Inside a small drone, this piece guides a battery carrier from the rear door to its place and holds the flight electronics above it. Take x = y = 0 at the craft's centre, y forward, and z = 0 at the body's two seats at y = ±76, where M3 screws come up from below. Each seat is the floor of a socket 7.2 mm wide and 1.5 mm deep, the front one 1.2 mm longer in y, and a rib of the body, level with the seat, runs across to x = ±30.5. The carrier is 52.5 mm wide with a 1.2 mm floor. It slides at z = 9.4 from y = -185 to 87, and two straps hang 1 mm below it within x = ±21.5. Its spring arms carry barbs, out to x = ±27.7, that need a square face at y = -90, reaching in to x = ±26.5. The flight board's four M3 mounts sit at x = ±30.5, y = ±15.25, z = 37.1, and two pairs of 2.4 mm leads pass at x = ±41, one lead above the other about z = 13.6, and are to be held there. A camera swings just below z = 0. The battery weighs 290 g and may see 3 g; 3,000 are needed a year.

One piece must be track, catch and board stand, so that carrier and board share a datum. I mould it in PA6-GF30, stiff enough for 1.2 mm rails and 1 mm walls over 270 mm.

- **Track.** Two rails carry the carrier's edges. Three cross bars join them and lie 1.6 mm lower, so the straps pass over. At the door the walls flare by 3 mm and the rails ramp down by 3 mm, which leads the carrier in.
- **Hold-down.** Four lips, 12 mm long, reach over the carrier's floor with 0.3 mm of play. A window under each lets the mould reach its underside, so a straight pull does it without slides.
- **Catches.** Each post is square toward the barb and sloped behind. The side wall steps outward there to clear the barb.
- **Board posts.** They rise 28 mm from the rails, so a web joins each pair and a gusset backs each post.
- **Load.** 3 g on the battery is 8.5 N, carried through webs under the rails and two bossed feet.

The part in CadQuery (millimetres):

```python
"""Battery tray. The brief's z = 0 is at z = 63.4 (FOOT_Z) here; x and y are the same. The sled is the battery's carrier."""

import math
import cadquery as cq

DRAFT = 0.6  # degrees, on moulded walls, ribs and bosses
ROOT_R = 0.6  # in the inside corners of mouldings, half their wall
DAMPER_LIP = 2
BATTERY_SIZE = (45, 136, 24)
BATTERY_Y = 14
FOAM_FITTED = 3.4
BATTERY_ENDS = (BATTERY_Y - BATTERY_SIZE[1] / 2, BATTERY_Y + BATTERY_SIZE[1] / 2)
TRAY_Z, SLED_Z, BAR_Z = (71.6, 72.8), (72.8, 74), (70, 71.2)
TRAY_HALF, TRAY_TOP, TRAY_WALL, RAIL_X, FOOT_Z = 26.5, 79, 1, 22.2, 63.4
TRAY_LIPS, TRAY_LIP = (-42, 72), (1.8, 12)  # they keep the sled down
MOUTH_Y, MOUTH_L, MOUTH_FLARE, MOUTH_TOP = -185, 12, 3, 76  # the rails run out to the door
SLED_LIP = 1.4
SLED_TOP = 82
LATCH_Y = -90
BARB = 1.2
WEB_T, POST_GUSSET = 0.8, 7  # at the flight board's posts
FORK_X, FORK_Z = 41, 77  # grips the power leads of a nose arm
KEEL_SCREW_Y = 76
TRAY_GATE = (9, 3.5 - KEEL_SCREW_Y)  # a stub under the tray's rear cross bar, where its mould is fed
INSERT_D, INSERT_BOSS = 4, 7  # M3 heat-set inserts
FLIGHT_Z = 102.5
FLIGHT_HOLES = [(sx * 30.5, sy * 15.25) for sx in (1, -1) for sy in (1, -1)]


def lean(length, draft=DRAFT):
    return abs(length) * math.tan(math.radians(draft))


def group(parts):
    """Several bodies on one workplane."""
    return cq.Workplane().newObject([solid for part in parts for solid in part.solids().vals()])


def post(at, root, tip, d, draft=DRAFT):
    """An upright boss or core pin, d across at its tip."""
    start, way, length = cq.Vector(*at, root), cq.Vector(0, 0, tip - root), abs(tip - root)
    if draft:
        return cq.Workplane(obj=cq.Solid.makeCone(d / 2 + lean(length, draft), d / 2, length, start, way))
    return cq.Workplane(obj=cq.Solid.makeCylinder(d / 2, length, start, way))


def upright(outline, root, tip):
    """A drafted body from root up or down to tip; its outline at the root is drawn on z = 0."""
    body = outline.extrude(abs(tip - root), taper=DRAFT)
    return (body if tip > root else body.mirror("XY")).translate((0, 0, root))


def along(a, b):
    """A workplane midway between a and b, with x toward b, and their distance."""
    a, b = cq.Vector(*a), cq.Vector(*b)
    return cq.Workplane(cq.Plane((a + b) * 0.5, b - a, cq.Vector(0, 0, 1))), (b - a).Length


def rib(a, b, root, tip, t):
    """An upright rib from a to b, t thick at its tip."""
    (plane, length), grow = along(a, b), 2 * lean(tip - root)
    return upright(plane.rect(length + grow, t + grow), root, tip)


def wall_along(path, root, tip, t, bend=6):
    """An upright wall, t thick at its tip, with its bends and ends rounded."""
    t += 2 * lean(tip - root)
    if len(path) == 2:
        plane, length = along(*path)
        outline = plane.slot2D(length + t, t)
    else:
        middle = cq.Wire.makePolygon([cq.Vector(*p) for p in path]).fillet(bend)
        outline = cq.Workplane().newObject(middle.offset2D(t / 2)).toPending()
    return upright(outline, root, tip)


def rooted(floor, parts):
    """Walls, ribs and bosses that stand on a flat face, with a fillet round their roots as far as the face reaches."""
    z, way = floor.Center().z, floor.normalAt().z
    parts = group(parts)
    whole = cq.Workplane(origin=(0, 0, z)).rect(600, 600).extrude(-0.5 * way).union(parts, clean=False)
    roots = (
        whole.faces("|Z")
        .filter(lambda face: abs(face.Center().z - z) < 0.001)
        .edges()
        .filter(lambda edge: edge.Length() < 590)
    )
    reach = cq.Solid.extrudeLinear(floor, cq.Vector(0, 0, 60 * way)).translate(cq.Vector(0, 0, -0.5 * way))
    return group([parts, roots.fillet(ROOT_R).intersect(cq.Workplane(obj=reach))])


def block(x, y, z):
    return cq.Workplane().box(x[1] - x[0], y[1] - y[0], z[1] - z[0], centered=False).translate((x[0], y[0], z[0]))


def insert_boss(at, root, tip, length):
    """A boss that is cored to its root, with the seat of an insert."""
    seat = tip + math.copysign(length, root - tip)
    return post(at, root, tip, INSERT_BOSS).cut(post(at, tip, seat, INSERT_D, 0)).cut(post(at, seat, root, 3.3))


def tray_wall():
    """The middle of a side wall, from the front to the mouth; behind the catch it stands clear of the barb."""
    x, wide = TRAY_HALF + TRAY_WALL / 2 + 0.1, BARB + 0.3
    return [
        (x, BATTERY_ENDS[1] + FOAM_FITTED + SLED_LIP + 1),
        (x, LATCH_Y),
        (x + wide, LATCH_Y - 8),
        (x + wide, MOUTH_Y + MOUTH_L),
        (x + wide + MOUTH_FLARE, MOUTH_Y),
    ]


def tray_bars():
    """Where each cross bar begins and ends; they lie low, so that the straps pass over them."""
    return [(KEEL_SCREW_Y - 6, tray_wall()[0][1] + 0.8), (-4, 4), (-KEEL_SCREW_Y - 6, -KEEL_SCREW_Y + 6)]


def tray_ramp(low, high):
    """The sloping end of a rail."""
    (x0, y0), (x1, y1) = tray_wall()[-2:]
    slab = (
        cq.Workplane("YZ")
        .polyline([(y0, low), (y0, high), (y1, high - MOUTH_FLARE), (y1, low - MOUTH_FLARE)])
        .close()
        .extrude(60, both=True)
    )
    plan = (
        cq.Workplane(origin=(0, 0, FOOT_Z))
        .polyline([(RAIL_X, y0), (x0, y0), (x1, y1), (RAIL_X, y1)])
        .close()
        .extrude(30)
    )
    return slab.intersect(plan)


def lip_windows():
    """The mould reaches the lips' undersides through these."""
    reach, length = TRAY_LIP
    x = TRAY_HALF - reach / 2
    return [
        rib((s * x, y - length / 2 - 0.2), (s * x, y + length / 2 + 0.2), FOOT_Z - 1, SLED_Z[1] + 0.3, reach + 0.3)
        for s in (1, -1)
        for y in TRAY_LIPS
    ]


def board_posts():
    """Two posts for the flight board, with a web between them and a gusset behind each."""
    (x, y), low, top = FLIGHT_HOLES[0], TRAY_Z[0], FLIGHT_Z - DAMPER_LIP
    grow, toe = 2 * lean(top - low), x + POST_GUSSET
    gusset = POST_GUSSET + 1
    sketch = (
        cq.Sketch()
        .push([(x, 0)])
        .rect(WEB_T + grow, 2 * y)
        .reset()
        .push([(x, y), (x, -y)])
        .circle((INSERT_BOSS + grow) / 2)
        .reset()
        .push([(x + gusset / 2, y), (x + gusset / 2, -y)])
        .rect(gusset, WEB_T + grow)
        .reset()
        .clean()
    )
    # Out and back in again, to round the inside corners
    r = ROOT_R + 0.2
    outline = sketch.wires().val().offset2D(r)[0].offset2D(-r)[0]
    slope = (
        cq.Workplane("XZ")
        .polyline([(x + INSERT_BOSS / 2 + 1.2, top), (toe, TRAY_Z[1] + 2), (toe + 0.1, low), (toe + 2, low), (toe + 2, top)])
        .close()
        .extrude(2 * y, both=True)
    )
    return upright(cq.Workplane(obj=outline).toPending(), low, top).cut(slope)


def tray_side():
    """The right-hand rail, with what stands on it and under it."""
    low, high = TRAY_Z
    wall, post_top, (post_x, post_y) = tray_wall(), FLIGHT_Z - DAMPER_LIP, FLIGHT_HOLES[0]
    (wall_x, front), (wide_x, wide_y), wing = wall[0], wall[2], post_y + 5
    rail = [
        (RAIL_X, front + 0.8),
        (wall_x + 0.8, front + 0.8),
        (wall_x + 0.8, wing + 6),
        (post_x + 8, wing),
        (post_x + 8, 3.5),
        (FORK_X + 2.5, 3.5),
        (FORK_X + 2.5, -3.5),
        (post_x + 8, -3.5),
        (post_x + 8, -wing),
        (wall_x + 0.8, -wing - 6),
        (wall_x + 0.8, LATCH_Y + 7),
        (wide_x + 0.8, LATCH_Y),
        (wide_x + 0.8, wall[3][1]),
        (RAIL_X, wall[3][1]),
    ]
    catch = [
        (TRAY_HALF, LATCH_Y - 0.3),
        (TRAY_HALF, LATCH_Y - 2),
        (wide_x - 0.5, wide_y),
        (wide_x + 0.6, wide_y),
        (wide_x + 0.6, LATCH_Y - 0.3),
    ]
    deck = cq.Workplane(origin=(0, 0, low)).polyline(rail[::-1]).close().extrude(high - low)
    under, top = deck.faces("<Z").val(), deck.faces(">Z").val()
    outboard = deck.intersect(block((wall_x, 60), (-200, 100), (low - 1, high + 1))).faces(">Z").val()

    # The web under the side wall stands on the body's ribs at y = ±76
    side = deck.union(rooted(under, [wall_along(wall, low, FOOT_Z, TRAY_WALL)]))
    walls = [
        rib((wall_x, LATCH_Y + 7), wall[0], low, TRAY_TOP, TRAY_WALL),
        wall_along(wall[2:], low, MOUTH_TOP, TRAY_WALL),
    ]
    fork = [rib((FORK_X + dx, -3), (FORK_X + dx, 3), low, FORK_Z + 5, 1.1) for dx in (1.75, -1.75)]
    side = side.union(group([rooted(top, walls), tray_ramp(low, high)]))
    side = side.union(rooted(outboard, [*fork, board_posts()]))
    # Catch post: square toward the barb, with a lead-in behind
    side = side.union(rooted(top, [upright(cq.Workplane().polyline(catch).close(), high, SLED_TOP)]))
    for y in TRAY_LIPS:
        side = side.union(
            block(
                (TRAY_HALF - TRAY_LIP[0], wall_x),
                (y - TRAY_LIP[1] / 2, y + TRAY_LIP[1] / 2),
                (SLED_Z[1] + 0.3, SLED_Z[1] + 1.5),
            )
        )
    for at in FLIGHT_HOLES[:2]:
        side = (
            side.cut(post(at, post_top, post_top - 4, INSERT_D, 0))
            .cut(post(at, post_top - 4, post_top - 6, 3.4, 0))
            .cut(post(at, low - ROOT_R, post_top - 5.2, 4.4))
        )
    return side


def make_battery_tray():
    """The sled's track from the door on, with lips over it, a post for each of its barbs, four posts for the flight board and two forks for leads."""
    (low, high), (wall_x, front) = TRAY_Z, tray_wall()[0]
    tray = tray_side().mirror("YZ", union=True)
    for (y0, y1), foot in zip(tray_bars(), (KEEL_SCREW_Y, None, -KEEL_SCREW_Y)):
        bar = block((-wall_x, wall_x), (y0, y1), BAR_Z)
        over = [block(sorted((s * RAIL_X, s * wall_x)), (y0, y1), (BAR_Z[1], high)) for s in (1, -1)]
        under = [
            wall_along([(s * wall_x, y0 - 2), (s * wall_x, min(y1 + 2, front))], low, FOOT_Z, TRAY_WALL)
            for s in (1, -1)
        ]
        if y1 > front:
            over += [rib((-wall_x, front), (wall_x, front), BAR_Z[0], TRAY_TOP, TRAY_WALL)]
        if foot:
            under += [insert_boss((0, foot), BAR_Z[0], FOOT_Z, 6)]
            under += [rib((s * 3, foot), (s * wall_x, foot), BAR_Z[0], FOOT_Z + 2, TRAY_WALL) for s in (1, -1)]
        tray = tray.union(group([bar, rooted(bar.faces(">Z").val(), over), rooted(bar.faces("<Z").val(), under)]))
    tray = tray.union(post(TRAY_GATE, BAR_Z[0], FOOT_Z, 2.4))
    for window in lip_windows():
        tray = tray.cut(window)
    return tray


result = make_battery_tray()
```
